Keep grit and mop water out of the working gap of a spring-applied brake on a robot's gearmotor. The brake stands on the back of the motor's end shield, which is 92 mm in diameter and is the datum. Four screw heads, 7 mm across and 4 mm high, sit on that face on a 79 mm circle. The brake's moving plate is 75 mm in diameter, and its 0.15 mm gap lies about 9.5 mm from the face. Its fixed coil body, 76 mm in diameter, starts just beyond, and its leads come out sideways from 15.1 mm on. The seal must not touch the moving plate or stand out past the motor. It has to go on after the brake is wired, and come off for inspection. 3,000 a year.

Only the coil body offers a fixed, smooth surface to hold on to, so the seal is a stepped sleeve stretched onto it. I compression-mould it in EPDM, which stands water and cleaners and needs no clamp.

The neck's bore is 74.2 mm on a 76 mm body. That 2.4 percent of stretch holds it in place. The neck grips from 11 to 14.5 mm, beyond the gap and just short of the leads.

From there a 2 mm wall steps out to a skirt that is pushed up against the end shield. The skirt's bore is 86.5 mm because the screw heads reach 79 + 7 = 86. Its outside is 90.5 mm, within the motor's 92. The moving plate inside has almost 6 mm of air all round.

The shape is fully round, so it can be fitted at any turn.

The part in FreeCAD (millimetres):

```python
"""Brake boot. Stretched onto the brake's coil body and pushed up to the end shield, it keeps grit and water out of the working gap."""

import FreeCAD as App
import Part
from FreeCAD import Vector


def corners(steps):
    """A turned outline (diameter, z, and a chamfer if it has one) as points (radius, z)."""
    points, plain = [], [Vector(step[0] / 2, 0, step[1]) for step in steps]
    for k, step in enumerate(steps):
        ways = [(plain[(k + turn) % len(steps)] - plain[k]).normalize() * step[2] for turn in (-1, 1)] if len(step) > 2 else [Vector()]
        points += [plain[k] + way for way in ways]
    return points


def turned(steps):
    """The half section of a turned piece."""
    points = corners(steps)
    return Part.Face(Part.makePolygon(points + [points[0]]))


BOOT_LIP, BOOT_NECK, BOOT_WALL, BOOT_HEIGHT = 86.5, (74.2, 80, 10), 2, 14.5  # the neck's bore is over 2% under the brake; its outside, and its start from the end shield's back
BOOT = [(BOOT_LIP, 0), (BOOT_LIP + 2 * BOOT_WALL, 0), (BOOT_LIP + 2 * BOOT_WALL, BOOT_NECK[2] + BOOT_WALL, 1), (BOOT_NECK[1], BOOT_NECK[2] + BOOT_WALL),
        (BOOT_NECK[1], BOOT_HEIGHT), (BOOT_NECK[0], BOOT_HEIGHT), (BOOT_NECK[0], BOOT_NECK[2], 1), (BOOT_LIP, BOOT_NECK[2])]

boot = turned(BOOT).revolve(Vector(0, 0, 0), Vector(0, 0, 1), 360)

result = boot
Part.show(result)
```
